In a submersible slurry pump this part joins casing and bearing column, and forms the oil chamber between two shaft seals; 60 a year. Heights are from the casing neck's top face.

Below: the neck has a 100 bore, a 150 outside and eight M8 threads on a 128 circle. The impeller's back is at -39. The lower seal's turning head, 43 across, reaches up to -17, where its fixed seat begins; that needs a 45 bore, 8 deep, with a shoulder above.

Above: the column rests at +28 on the same eight screws. Its 69.9 spigot, 10 long, carries its own O-ring. The upper seal's parts hang down to -3 and are 43 across.

The shaft is 30. Slurry may exceed the chamber's pressure by 5.5 bar. The chamber is filled through an M10 x 1 taper plug. The neck is sealed by a 95.2 x 3 O-ring.

Everything here is round about the shaft, so it is turned from S355 bar in two set-ups.

The lower part, 99.9 across and 33 long, centres in the neck. Its groove, 4 wide and 2.35 deep, squeezes the 3 mm O-ring by a fifth. It ends 6 above the impeller, with a 70 mm recess that gives the lower seal room.

Above, a 150 flange, 28 thick, fills the gap between neck and column, with eight 9 mm holes for the long screws. The 70 bore takes the column's spigot and forms the chamber. Its floor is at -5, which leaves 2 under the upper seal's parts.

Between them stands a 12 mm web. The seat's bore opens downwards, so slurry pressure pushes the seat onto its shoulder: 0.55 MPa on 45 mm is 875 N, or 1.5 MPa of shear in 4 mm of steel. The shaft passes through a 33 hole. The filling hole runs radially through the flange.

The model, in CadQuery:

```python
"""Seal housing. Here z = 0 lies on the shaft's axis, 105 below the casing neck's top face; z points up, to the column."""

import cadquery as cq

CLEAR = {3: 3.4, 4: 4.5, 6: 6.6, 8: 9, 10: 11, 12: 13.5}
PLUG_M, PLUG_L = 10, 8


def oil_port(place, along, wall):
    """A filling hole through a wall, for a taper plug DIN 906."""
    start = cq.Workplane(cq.Plane(origin=place, normal=along)).workplane(offset=-1)
    thread = start.circle(PLUG_M / 2).extrude(PLUG_L + 3 + 1)
    core = start.circle((PLUG_M - 1) / 2).extrude(max(wall + 2, PLUG_L + 5) + 1)
    return thread.union(core)


def grooved(radius, groove):
    root, low, high = groove
    return [(radius, low), (root, low), (root, high), (radius, high)]


NECK_D = 150
NECK_TOP = 105
NECK_BORE = 100
COLUMN_PCD = 128
IMPELLER_BACK = 66
CHAMBER_D = 70
CHAMBER_FLOOR = 100
CHAMBER_TOP = 133
SEAL_SEAT = (45, 8)
SEAL_HEAD = 22
LOWER_SEAT = IMPELLER_BACK + SEAL_HEAD
SHAFT_WAY = 33
VOLUTE_GROOVE = (47.6, 92, 96)
SEAL_HOUSING = [(CHAMBER_D / 2, 72, 3), (NECK_BORE / 2 - 0.05, 72, 1.5), *grooved(NECK_BORE / 2 - 0.05, VOLUTE_GROOVE), (NECK_BORE / 2 - 0.05, NECK_TOP),
                (NECK_D / 2, NECK_TOP, 1), (NECK_D / 2, CHAMBER_TOP, 1), (CHAMBER_D / 2, CHAMBER_TOP, 1.2), (CHAMBER_D / 2, CHAMBER_FLOOR), (SHAFT_WAY / 2, CHAMBER_FLOOR),
                (SHAFT_WAY / 2, LOWER_SEAT + SEAL_SEAT[1]), (SEAL_SEAT[0] / 2, LOWER_SEAT + SEAL_SEAT[1]), (SEAL_SEAT[0] / 2, LOWER_SEAT, 0.7), (CHAMBER_D / 2, LOWER_SEAT)]
CHAMBER_PLUG_Z = 117


def chamfered(points):
    """A turned outline with its chamfers as plain points."""
    out = []
    for before, p, after in zip(points[-1:] + points, points, points[1:] + points[:1]):
        here = cq.Vector(*p[:2])
        out += [(here + (cq.Vector(*q[:2]) - here).normalized() * p[2]).toTuple()[:2] for q in (before, after)] if len(p) > 2 else [p]
    return out


housing = (
    cq.Workplane("XZ")
    .polyline(chamfered(SEAL_HOUSING))
    .close()
    .revolve(360, (0, 0), (0, 1))
    .faces(">Z")
    .workplane(origin=(0, 0, CHAMBER_TOP))
    .polarArray(COLUMN_PCD / 2, 22.5, 360, 8)
    .hole(CLEAR[8])
    .cut(oil_port((0, NECK_D / 2, CHAMBER_PLUG_Z), (0, -1, 0), (NECK_D - CHAMBER_D) / 2))
)

result = housing
```
